- Holds one end of a sloping control panel on a furnace's front post. There is one at each end, so 40 a year.
- Datum: the frame's front face, at the height of the panel's upper fold.
- Post: 40 mm square tube. Two M5 threads in its inner side, 20 mm behind the datum and 67 and 227 mm below it.
- Panel: 2 mm sheet. Its outer face starts 2 mm in front of the datum and runs down and forward at 24° from vertical for 254 mm, then folds back 15 mm. From the upper fold, a 23 mm lip stands upright against the front of the rail above.
- The panel's M5 × 10 screws enter square to the slope, 54 and 195 mm down it, in a line 5 mm from the post's inner side.
- A rail crosses above; its underside is 12 mm below the datum.
- Load: half of a 9 kg panel, and hands pressing its buttons.

The panel's screws run parallel to the plate, into its edge, so thickness matters more than strength. Their line is 5 mm from the post, which makes a 10 mm plate with the threads in the middle of its edge. M5 then leaves 2.5 mm of metal on each side.

I cut it from 6061 by laser and tap the edge. The holes are 14 mm deep, and the screws engage 8 mm after passing the panel. A folded sheet bracket would need nuts or extra tabs.

The sloping edge lies against the panel's back and stops 3 mm short of its lower fold. The rear reaches 36 mm back along the post, over both 5.5 mm clearance holes. The top is notched to stay 4 mm under the rail.

All holes are symmetrical about the plate's middle, so one part fits both ends.

CAD program (FreeCAD, mm):

```python
"""Panel cheek."""

import FreeCAD as App
import Part
from FreeCAD import Vector
from math import cos, radians, sin

DEPTH = 508
FACE = DEPTH / 2
PLATE = 2
CLEAR = {3: 3.4, 4: 4.5, 5: 5.5, 6: 6.6, 8: 9, 10: 11}
BAR = 40
RAIL_Y = FACE - BAR / 2
DECK = 795
CHEEK_T = 10
PANEL_TOP = 767
PANEL_SLOPE = 24
PANEL_L = 254

CHEEK_SEATS = [Vector(CHEEK_T / 2, FACE - RAIL_Y, z - PANEL_TOP) for z in (540, 700)]
PANEL_SEATS = (54, 195)  # down the slope


def drill(piece, screws, way, d, depth=12):
    """Holes under the screws, going the given way into the piece. Tapped holes have the thread's diameter."""
    return piece.cut([Part.makeCylinder(d / 2, depth, screw, way) for screw in screws])


def down_panel(length, under=0):
    """The point (y, z) so far down the control panel's slope, and so far under its face, from the slope's top."""
    a = radians(PANEL_SLOPE)
    return (under * cos(a) - length * sin(a), -under * sin(a) - length * cos(a))


def make_panel_cheek():
    (y0, z0), (y1, z1), (y2, z2) = down_panel(4, PLATE), down_panel(PANEL_L - 5, PLATE), down_panel(PANEL_L - 5, 100)
    rail = DECK - BAR - PANEL_TOP - 4
    outline = [(y0 - PLATE, z0), (y1 - PLATE, z1), (y2 - PLATE, z2 + 6), (BAR - 4, z2 + 6), (BAR - 4, rail), (-0.5, rail), (-0.5, z0)]
    points = [Vector(-CHEEK_T / 2, y, z) for y, z in outline]
    cheek = Part.Face(Part.makePolygon(points + points[:1])).extrude(Vector(CHEEK_T, 0, 0))

    panel_screws = [Vector(0, y - PLATE, z) for y, z in map(down_panel, PANEL_SEATS)]
    cheek = drill(cheek, panel_screws, Vector(0, *down_panel(0, 1)), 5, 16)
    cheek = drill(cheek, CHEEK_SEATS, Vector(-1, 0, 0), CLEAR[5])
    return cheek


result = make_panel_cheek()
Part.show(result)
```
